- Shaft of a match wand. It joins a handle to a scraping blade and carries the wick.
- Datum: the open mouth, distances toward the handle.
- Handle: brass, with a 3.55 mm hole from 17 to 22.5 mm. The joint is permanent and takes the scraping force.
- Blade: hardened steel, 2.5 x 0.8 mm, reaching 8 mm in. At 4 mm each edge has a notch of 1 mm radius, which leaves 1.8 mm between them.
- Wick: two legs of 1.5 mm cotton braid, one on each face of the blade. They must be held, yet still draw fuel.
- Load: 15 N at about 45°, 5.5 mm outside the mouth.
- The wand passes through an M6 thread, 4.9 mm clear.
- It soaks in lighter naphtha, and a flame burns at its mouth.
- 200,000 a year.

Fuel, flame and a thin wall call for 304 stainless steel. Stock drawn tube of 3.5 x 0.4 mm passes the thread with room to spare. Its 2.7 mm bore leaves the blade about 0.04 mm at each corner. Between blade and bore there is 0.95 mm for each 1.5 mm leg of wick, so the blade wedges the wick in place.

The scrape puts 10.6 N across the tube, 22.5 mm from the handle. That is 239 N·mm, or 88 MPa.

The tube is cut to 22.5 mm. A knurled band, 4 mm long and 3.62 mm across, grips the 3.55 mm hole. A plain millimetre ahead of it guides the tube in straight.

Two dents, 4 mm from the mouth, push the wall into the blade's notches. They lock the blade by its edges and leave the wick on its faces free to draw fuel.

The model, in OpenSCAD:

```openscad
// Wand tube. As crimped; z = 0 is its mouth. Two dents lock the striker by its edges and leave the wick free.

$fn = 96;

TUBE_D = 3.5;
TUBE_WALL = 0.4;
TUBE_L = 22.5;
KNURL_RISE = 0.06;
KNURL_L = 4;
TUBE_PILOT = 1;
TUBE_BORE = TUBE_D - 2 * TUBE_WALL;
CRIMP_AT = 4;
CRIMP_R = 1;
CRIMP_GAP = 1.8;
THROUGH = 60;
eps = 0.01;

module dents(r) {
    for (side = [1, -1])
        translate([side * (CRIMP_GAP / 2 + CRIMP_R), 0, CRIMP_AT])
            rotate([90, 0, 0])
                cylinder(r = r, h = THROUGH, center = true);
}

// the bore, narrowed by the crimps
module bore() {
    difference() {
        translate([0, 0, -eps])
            cylinder(d = TUBE_BORE, h = TUBE_L + 2 * eps);
        dents(CRIMP_R);
    }
}

// the knurl is drawn plain at its crests
module knurl() {
    translate([0, 0, TUBE_L - TUBE_PILOT - KNURL_L])
        cylinder(r = TUBE_D / 2 + KNURL_RISE, h = KNURL_L);
}

module tube() {
    difference() {
        union() {
            cylinder(d = TUBE_D, h = TUBE_L);
            knurl();
        }
        bore();
        // hollows of the dents
        dents(CRIMP_R - TUBE_WALL);
    }
}

tube();
```
